We need the shaft that drives sixteen impellers in a submersible well pump. It stands upright on the end of the motor shaft, in water with fine sand, and turns at 2,800 rpm. All heights are from its lower end.

- Coupling: hexagon bore 12.12 mm across flats, up to 17 mm. A 4 mm cross pin goes through both parts at 9 mm.
- Impellers: from 47 to 382.7 mm. Their hexagon bores are 12.2 mm across flats at the tightest, and each must slide freely.
- Bearing sleeve: 10 mm bore, 16 mm long, starting at 385.2 mm. An M5 × 10 screw with 2.4 mm of washers clamps it from above.

Rated torque is 1.85 N m, and the drive is tested at 3.7 N m. With the taps closed, 6.8 bar also presses on the shaft's end. We build 20,000 pumps a year.

The impellers need a drive along 336 mm and must still slide. Drawn 12 mm hexagon bar gives both as bought, with no keys or keyways, so only the ends are machined. Stainless 304 suits a part that always stands in water.

At 3.7 N m the plain hexagon sees 3,700 / (0.188 × 12³) = 11 MPa. That leaves ample reserve for the 4 mm pin hole, which lies inside the coupling. The hole passes through two opposite flats, so the drill starts square. Closed taps add 0.68 × 125 = 85 N of thrust, which goes straight into the motor shaft.

At 385.2 mm the hexagon ends in a shoulder for the sleeve. The turned end is 9.96 mm across and 15.8 mm long. It stops 0.2 mm below the sleeve's top, so the washer clamps the sleeve and not the shaft. The M5 thread is 10 mm deep, and the screw reaches 7.4 mm into it.

The part in CadQuery (millimetres):

```python
"""Pump shaft."""

import math

import cadquery as cq

MOTOR_TOP = 398
BRACKET_H = 59
SPIGOT_L = 26
STAGES = 16
STAGE_H = 21
HUB_PLAY = 0.3
SLEEVE_PLAY = 2.5
HEX = 12
PIN_D = 4
PIN_Z = 9
JOINT_Z = 436
SLEEVE_BORE = 10
SLEEVE_L = 16
TUBE_Z = MOTOR_TOP + BRACKET_H
STACK_Z = TUBE_Z + SPIGOT_L
CARRIER_Z = STACK_Z + STAGES * STAGE_H
SLEEVE_Z = CARRIER_Z - HUB_PLAY + SLEEVE_PLAY
SHAFT_TOP = SLEEVE_Z + SLEEVE_L
SHAFT_L, SHAFT_END_R = SHAFT_TOP - JOINT_Z - 0.2, SLEEVE_BORE / 2 - 0.02


def tapped(d, pitch, depth):
    """The room of a blind tapped hole, down from z = 0."""
    core, floor = (d - pitch) / 2, depth + 2 * pitch
    return (
        cq.Workplane("XZ")
        .polyline([(0, 1), (d / 2, 1), (d / 2, -depth), (core, -depth), (core, -floor), (0, -floor - 0.6 * core)])
        .close()
        .revolve(360, (0, 0), (0, 1))
    )


length, end, shoulder = SHAFT_L, SHAFT_END_R, SLEEVE_Z - JOINT_Z
pin_hole = cq.Workplane("XZ", origin=(0, 0, PIN_Z)).circle(PIN_D / 2).extrude(HEX, both=True)
shaft = (
    cq.Workplane("XY")
    .polygon(6, HEX / math.cos(math.pi / 6))
    .extrude(shoulder)
    .faces(">Z")
    .workplane()
    .circle(end)
    .extrude(length - shoulder)
    .faces(">Z")
    .edges()
    .chamfer(0.5)
    .cut(tapped(5, 0.8, 10).translate((0, 0, length)))
    .cut(pin_hole)
)

result = shaft
```
